- Protects and aims the camera of a small quadcopter.
- Datum: centre of its front face; depths run backward along the line of sight, y toward the roof, x to the right as seen facing it.
- Lens barrel: 8 mm thread through the front, its 10.8 mm head starting 0.9 mm ahead of the face.
- Two boards, 12.8 x 10 mm: the sensor board's front is at depth 4.9, and the transmitter's rear at 8.4.
- The sensor board has a notch in the middle of each side, 3.2 mm high and in to x ±4.65, and a round 9.2 mm lens holder that reaches forward to depth 1.4.
- Two 1.4 mm screws clamp boards and rear cover from behind at (±5.2, -3.7), with tips at depth 2.1.
- Two uprights, 15.8 mm apart inside and 1.1 mm thick, hold it with 1.4 x 4 mm screws at depth 5, y 0.
- It leans back by 20°: the rear cover's lower edge stands on the plate between the uprights, and a ledge carries the floor at depths 1 to 2.3, so that a knock can't turn it about the side screws.
- A 1.8 mm antenna stem leaves through the roof at x -5.4, depth 6.7.
- Camera and transmitter together give off up to 1.5 W; the transmitter stays at its lowest power until the craft is armed.
- Knocks of 30 N from front or side.
- 3,000 a year.

A small box with screw bosses inside suits injection moulding, and ABS takes knocks and thread-forming screws. It is drawn along the line of sight, with slides for the roof holes and the side pads.

The box is 15.4 x 12.6 mm and 9 mm deep, with 1.1 mm walls. Two corner bosses end at depth 4.9, where the sensor board rests, and give the rear screws 2.8 mm of grip. For the side screws the wall alone is too thin, so a rib inside and a 3.2 mm pad outside make 3.1 mm of material for the 2.9 mm that enters. The pads also set the 15.8 mm width between the uprights.

The front hole is 8.3 mm, so the lens turns freely there and is held by its board. Two 1.5 mm holes in the roof vent the transmitter, and a 2.1 mm one passes the antenna.

The model, in CadQuery:

```python
"""Camera housing."""

import math
import cadquery as cq

FINE_DRAFT = 0.6
HOUSING_W, HOUSING_H, HOUSING_L, HOUSING_WALL, HOUSING_CORNER = 15.4, 12.6, 9, 1.1, 0.7
COLUMN_D, BEZEL_D, BEZEL_H = 1.8, 11, 0.6
PIVOT_DEPTH, PIVOT_PAD_D, PIVOT_X = 5, 3.2, 7.9
PIVOT_RIB_W, PIVOT_RIB_X, PIVOT_RIB_END = 2.9, 4.8, 6.6
PILOT_D = 1.1
ROOF_HOLES, ROOF_HOLE_D = [(0, 7), (5.4, 5.8)], 1.5  # x and depth: vents over the transmitter
ROOF_MARKS, ROOF_MARK_D, ROOF_MARK_H = [(0, 3), (-6.3, 1.1), (6.3, 1.1)], 1.5, 0.25
AERIAL_X, AERIAL_DEPTH, AERIAL_STEM_D = -5.4, 6.7, 1.8
BACK_SCREW, BACK_BOSS_D = (5.2, -3.7), 2.8
SENSOR_DEPTH = 4.9
LENS_THREAD = 8


def rounded_rects(width, height, radius, points=((0, 0),)):
    return cq.Sketch().push(points).rect(width, height).reset().vertices().fillet(radius)


def back_screws():
    return [(side * BACK_SCREW[0], BACK_SCREW[1]) for side in (-1, 1)]


def roof_plane(x, depth):
    return cq.Workplane("XZ", origin=(x, HOUSING_H / 2, -depth))


def roof_holes():
    return [(*hole, ROOF_HOLE_D) for hole in ROOF_HOLES] + [(AERIAL_X, AERIAL_DEPTH, AERIAL_STEM_D + 0.3)]


def housing_room():
    """The room inside the housing, open at the back."""
    front = cq.Workplane("XY", origin=(0, 0, -HOUSING_WALL))
    room = (
        cq.Workplane("XY", origin=(0, 0, -HOUSING_L))
        .placeSketch(rounded_rects(HOUSING_W - 2 * HOUSING_WALL, HOUSING_H - 2 * HOUSING_WALL, 0.4))
        .extrude(HOUSING_L - HOUSING_WALL, taper=FINE_DRAFT)
        .faces(">Z")
        .edges()
        .fillet(0.25)
    )
    # ribs for the side screws
    rib_x = PIVOT_RIB_X + 1.5
    ribs = front.placeSketch(rounded_rects(3, PIVOT_RIB_W, 0.5, [(-rib_x, 0), (rib_x, 0)])).extrude(
        HOUSING_WALL - PIVOT_RIB_END, taper=FINE_DRAFT
    )
    # corner bosses, on which the camera sits
    corners = [(x + math.copysign(BACK_BOSS_D / 2, x), y - BACK_BOSS_D / 2) for x, y in back_screws()]
    bosses = front.placeSketch(
        rounded_rects(2 * BACK_BOSS_D, 2 * BACK_BOSS_D, BACK_BOSS_D / 2, corners)
    ).extrude(HOUSING_WALL - SENSOR_DEPTH, taper=FINE_DRAFT)
    pilots = (
        cq.Workplane("XY", origin=(0, 0, -SENSOR_DEPTH))
        .pushPoints(back_screws())
        .circle(PILOT_D / 2)
        .extrude(SENSOR_DEPTH - HOUSING_WALL)
    )
    lens = front.circle(LENS_THREAD / 2 + 0.15).extrude(HOUSING_WALL + BEZEL_H)
    return room.cut(ribs).cut(bosses).union(pilots).union(lens)


housing = (
    cq.Workplane("XY", origin=(0, 0, -HOUSING_L))
    .placeSketch(rounded_rects(HOUSING_W, HOUSING_H, HOUSING_CORNER))
    .extrude(HOUSING_L, taper=FINE_DRAFT)
    .faces(">Z")
    .edges()
    .chamfer(0.15)
)
# rounded columns up the front corners
columns = (
    cq.Workplane("XZ", origin=(0, 0, 0.35 - COLUMN_D / 2))
    .rarray(HOUSING_W - COLUMN_D - 0.8, 1, 2, 1)
    .circle(COLUMN_D / 2)
    .extrude((HOUSING_H - 0.6) / 2, both=True)
)
bezel = cq.Workplane(obj=cq.Solid.makeCone(BEZEL_D / 2, BEZEL_D / 2 - BEZEL_H, BEZEL_H))
pivot = cq.Workplane("YZ", origin=(0, 0, -PIVOT_DEPTH))
housing = (
    housing.union(columns)
    .union(bezel)
    .union(pivot.circle(PIVOT_PAD_D / 2).extrude(PIVOT_X, both=True))
    .cut(housing_room())
    .cut(pivot.circle(PILOT_D / 2).extrude(PIVOT_X, both=True))
)
for x, depth, d in roof_holes():
    housing = housing.cut(roof_plane(x, depth).circle(d / 2).extrude(HOUSING_WALL + 0.3))
for x, depth in ROOF_MARKS:
    housing = housing.cut(roof_plane(x, depth).circle(ROOF_MARK_D / 2).extrude(ROOF_MARK_H))

result = housing
```
